In a 160 A switch, two parallel copper blades close on a fixed contact at each of their ends. A clip at mid-length has to press them together. Datum: the centre of the pair.

- Each blade is 10 mm wide and 2.5 mm thick. Their backs are 8 mm apart in ON, and 7.6 mm when the contacts are open.
- Wanted: 16 N at each of the four blade tips.
- The clip goes on from one edge of the blades, by a straight push.
- Room in the plastic rotor: 14.4 mm along the blades, 5.5 mm to either side of the centre across their thickness, and 6.3 mm towards the edge where the clip goes on. Beyond the other edge a key fills the room from 3.9 mm outwards.
- It sits on warm copper and must hold its force for the life of the switch.
- 160,000 a year.

Each blade rests on two contacts, so 16 N a tip takes 32 N in its middle. A strip bent into a clip gives that within the narrow room. It is hard 301 strip, 0.5 × 14 mm, cut and formed in one tool; stainless needs no plating.

The crown passes 0.6 mm outside the blades' edges and the legs slope inwards to pinch the blades near their centreline. The strip is bent with an inside radius of 2 mm, four times its thickness, as hard strip cracks in tight bends. From crown to pinch is about 6.4 mm, so the bending stress is 32 × 6.4 / 0.58 = 350 MPa, far below what hard 301 can take. The legs are formed closer than they sit, which gives the force. Crown and leg together yield about 0.28 mm at 32 N, so the free gap at the pinch is 7.45 mm for blades 8 mm apart. The gap matters: at 7.81 mm the blades would spring each leg by only 0.1 mm, and the clip would press with some 11 N, or 5.5 N a tip instead of 16 N, and sit loose on the open pair. At 7.45 mm the open pair, 7.6 mm across, still springs each leg by 0.08 mm, which holds the clip with some 9 N.

Below the pinch the ends flare, so that the clip rides onto the blades when pushed. They stop 3.5 mm past the centre, just short of the key.

CAD program (build123d, mm):

```python
"""Contact spring."""

from build123d import *

TOP = Plane.XY
BAR_T = 3
BLADE_W = 10
BLADE_T = 2.5
CLIP_T, CLIP_LONG, CLIP_R = 0.5, 14, 2


def rect(u0, u1, v0, v1, r=0, mode=Mode.ADD):
    with Locations(((u0 + u1) / 2, (v0 + v1) / 2)):
        if r:
            RectangleRounded(abs(u1 - u0), abs(v1 - v0), r, mode=mode)
        else:
            Rectangle(abs(u1 - u0), abs(v1 - v0), mode=mode)


def clip_path():
    """Corners of the contact spring's middle line, across the blades and along their width."""
    grip = BAR_T / 2 + BLADE_T + CLIP_T / 2
    leg = [(grip + 1.3, BLADE_W / 2 + 0.85), (grip - 0.35, -0.5), (grip + 0.41, -3.5)]  # free; in ON the blades spread each leg by 0.28
    return [(-x, y) for x, y in leg[::-1]] + leg


with BuildPart() as part:
    with BuildLine(TOP.offset(-CLIP_LONG / 2), mode=Mode.PRIVATE) as path:
        FilletPolyline(*clip_path(), radius=CLIP_R + CLIP_T / 2)
    with BuildSketch(Plane(path.wire() @ 0, x_dir=(0, 0, 1), z_dir=path.wire() % 0)):
        rect(0, CLIP_LONG, -CLIP_T / 2, CLIP_T / 2)
    sweep(path=path.wire())

result = part.part
```
